The side panels of an unmanned helicopter stand off from its welded steel frame. This part bridges the gap at each lower fixing point and receives the panel's screw.

- Datum: the outer face of a 25.4 mm square frame post, with z pointing out to the panel.
- The panel's inner face lies parallel to the post, at z = 44.55.
- The panel is 2.75 mm plastic with a 9 mm hole, and must slide as it warms.
- The screw is M5 x 12, over a washer 1.2 mm thick and 15 mm wide.
- Someone may lean on the panel: allow 200 N sideways at its end.
- Rain and salt air; the frame is painted after welding.
- Quantity: 240 a year.

At 240 a year, a piece that needs only a saw cut before welding is worth having. Thick-walled S355 tube does that: 12.7 mm outside with a 4.3 mm wall leaves a 4.1 mm bore, just under the core of an M5 thread. The 4.2 mm tap drill and the tap follow the bore, and no pilot hole has to be started.

Both ends are square and the length is 44.55 mm, the whole gap. The 12.7 mm end is wider than the panel's 9 mm hole, so the panel rests on steel while it slides. It slides only if the screw doesn't pinch it: at 5 N m an M5 screw presses with about 5 kN and holds the panel fast. So the screw is turned just until the washer touches the panel, and thread locker keeps it there.

After washer and panel, 8 mm of screw remains. The thread is 12 mm deep, so the screw doesn't bottom. A 200 N push makes 8.9 N m at the post, or about 45 MPa in the tube. Tapping comes after welding, so that heat and spatter don't spoil the thread.

The model, in CadQuery:

```python
"""Long boss."""

import cadquery as cq

PITCH = {3: 0.5, 4: 0.7, 5: 0.8, 6: 1, 8: 1.25, 10: 1.5, 12: 1.75, 16: 2}
SQUARE = {"type": "box", "w": 25.4, "h": 25.4, "wall": 2.2, "r": 3}
BOSS = {"type": "tube", "d": 12.7, "wall": 4.3}  # its bore is just under the core of M5
BOSS_THREAD = 12
HALF = SQUARE["w"] / 2
TRUSS_X = 295
SKIN = 2.75
MIDSHIP = ((318, 466), (355, 520), (355, 650), (355, 745), (335, 785), (335, 908), (318, 935), (305, 1135), (190, 1170))


def tap(part, d, depth):
    """A blind tapped hole in the top, drilled three pitches deeper."""
    core = round(d - PITCH[d] + 0.001, 1)
    return (
        part.faces(">Z").workplane(origin=(0, 0, 0)).hole(core, depth + 3 * PITCH[d])
        .faces(">Z").workplane(origin=(0, 0, 0)).hole(d, depth)
    )


length = round(MIDSHIP[2][0] - SKIN - (TRUSS_X + HALF), 2)
stock = (
    cq.Workplane("XY")
    .circle(BOSS["d"] / 2)
    .circle(BOSS["d"] / 2 - BOSS["wall"])
    .extrude(length)
)

result = tap(stock, 5, BOSS_THREAD)
```
